Each of the two cheeks of a robot's shoulder hinge has a round recess, 37.6 mm across, with the hinge's fixings at its bottom. One part, the same for both sides, is to hide them and end level with the cheek's outer face. Depths count from that face. On the driven side a flat plate lies at 10 mm, with an 18.4 mm hole in its middle that is 0.5 mm deep. On the idle side the end of a 17 mm axle lies at 10.5 mm and must be held in place, while the cheek and the bearing's outer ring, also at 10.5 mm, turn round it. Both sides have an M3 thread on the axis that ends 23.5 mm deep. The room is dry; 300 are needed a year.

The part carries only its screw's pull, so it is printed in PETG, solid, with the visible face on the bed.

It is 36.6 mm across, which leaves 0.5 mm all round for the cheek that turns past it, and 10 mm high to end flush. An 18 mm step, 0.5 mm high, stands on the underside. On the driven side it drops into the plate's hole. On the idle side it presses on the axle and keeps the rest of the disc 0.5 mm off the turning cheek. One shape therefore serves both.

The screw's head is sunk in a 6.8 mm hole, with its top 2.5 mm above the underside. A countersunk M3 x 16 then ends exactly at the thread's 23.5 mm. The outer edge is bevelled to 31 mm.

The model, in build123d:

```python
"""Shoulder disc. z = 0 is the underside round the step, 10 mm below the cheek's outer face; z points out of the cheek."""

from build123d import *

M3_CLEAR = 3.4
M3_SINK = 6.8
LARGE_L = 53
DISC_Z = 13.5
DISC_D = 36.6
DISC_TOP_D = 31
DISC_BEVEL = 1.7
DISC_PILOT_D = 18
DISC_PILOT_H = 0.5
DISC_WEB = 2.5
DISC_X = LARGE_L / 2 + DISC_Z
FORK_W = 100


def turned(profile, at=Location(), mode=Mode.ADD):
    """A profile of (radius, z) revolved about the z of "at"."""
    with BuildSketch(Plane(at * Rot(90, 0, 0))) as s:
        Polygon(*profile, align=None)
    revolve(s.sketch, Axis(at.position, Plane(at).z_dir), mode=mode)


outer = FORK_W / 2

top = outer - DISC_X
with BuildPart() as p:
    turned([(M3_CLEAR / 2, -DISC_PILOT_H), (DISC_PILOT_D / 2, -DISC_PILOT_H), (DISC_PILOT_D / 2, 0), (DISC_D / 2, 0), (DISC_D / 2, top - DISC_BEVEL), (DISC_TOP_D / 2, top), (M3_SINK / 2, top),
            *([(M3_SINK / 2, DISC_WEB)] if top > DISC_WEB else []), (M3_CLEAR / 2, DISC_WEB - (M3_SINK - M3_CLEAR) / 2)])

result = p.part
```
